- Closes the filler of an 8 litre pesticide tank on a spraying drone.
- Neck: male thread M104 × 3, running 13 mm down from the lip. A bead 0.8 mm high stands on the lip, on a 100 mm circle.
- Gasket: flat rubber ring, 104.2 mm outside, 90 inside, 2 mm thick; the bead should press 0.3 mm into it.
- Air must enter as the tank empties at 1.9 litres a minute, through a push-in valve that needs a 5 mm hole in a 2.5 mm wall.
- Opened and closed many times a day, by hand, in wet gloves.
- Must not leak when the machine tilts or shakes.
- Sun and concentrated chemical.
- 8,000 a year.

PP stands up to the chemicals and moulds well. Plain PP turns brittle in the sun, so the cap must be moulded in a UV-stabilised grade. At 8,000 a year an unscrewing mould for a 104 mm thread is hard to justify, so the cap is moulded plain and its thread is cut on a lathe.

The skirt is 15 mm deep. With the gasket seated it covers about 12 mm of the neck's thread, four turns. The gasket lies on a flat ring at the top of the thread, where the neck's bead meets it. It is 0.2 mm larger than the thread's diameter, so it grips there when the cap is off.

Wet gloves need something to push on, so four ribs, 3.4 mm thick, run up the side and stand above the roof. They end near the edge, about 59 mm from the axis, where a hand has most leverage. A rim 119 mm across ties their lower ends and stiffens the skirt's mouth.

The roof is slightly domed and 2.5 mm thick at its middle, where the 5 mm hole takes the air valve.

CAD program (FreeCAD, mm):

```python
"""Filler cap."""

import math
import FreeCAD as App
import Part
from FreeCAD import Vector

FILLER_D = 104
CAP_D = 119


def slope(degrees):
    return math.tan(math.radians(degrees))


def oblong(width, height, at, z):
    x, y = at
    corners = [Vector(x + i * width / 2, y + j * height / 2, z) for i, j in ((-1, -1), (1, -1), (1, 1), (-1, 1))]
    return Part.makePolygon(corners + corners[:1])


def pad(width, height, at, start, end, draft):
    """An oblong extruded from one height to another, narrowing by its draft."""
    inset = 2 * (end - start) * slope(draft)
    return Part.makeLoft([oblong(width, height, at, start), oblong(width - inset, height - inset, at, end)], True, True)


def turned(profile):
    """A profile of (radius, height) revolved about z."""
    points = [Vector(r, 0, z) for r, z in profile]
    face = Part.Face(Part.makePolygon(points + points[:1]))
    return face.revolve(Vector(0, 0, 0), Vector(0, 0, 1), 360)


CAP_SKIRT = 15

rim, bore = CAP_D / 2, FILLER_D / 2

cap = turned([(0, -CAP_SKIRT), (rim, -CAP_SKIRT), (rim - 0.05, 3 - CAP_SKIRT), (bore + 3.4, 3.5 - CAP_SKIRT), (bore + 2.8, 2.5), (bore - 2, 2.5), (bore - 4, 6), (0, 7.5)])

# round the two upper shoulders
shoulders = [
    e for e in cap.Edges
    if isinstance(e.Curve, Part.Circle) and min(abs(e.Curve.Radius - r) for r in (bore + 2.8, bore - 4)) < 1e-4
]
cap = cap.makeFillet(2, shoulders)

# grip ribs
rib = pad(20, 3.4, (rim - 10.6, 0), 2 - CAP_SKIRT, 9, 1.5)
ribs = [rib.rotated(Vector(0, 0, 0), Vector(0, 0, 1), angle) for angle in range(0, 360, 90)]
cap = cap.fuse(ribs).removeSplitter()

# hollow under the top, and the plain bore of the skirt
cap = cap.cut(turned([(0, -CAP_SKIRT), (bore, -CAP_SKIRT), (bore, 0), (bore - 6.5, 0), (bore - 8, 3.6), (0, 5)]))
cap = cap.cut(Part.makeCylinder(5 / 2, 4, Vector(0, 0, 4)))  # for the valve that lets air in

result = cap.rotated(Vector(0, 0, 0), Vector(0, 0, 1), -20)
Part.show(result)
```
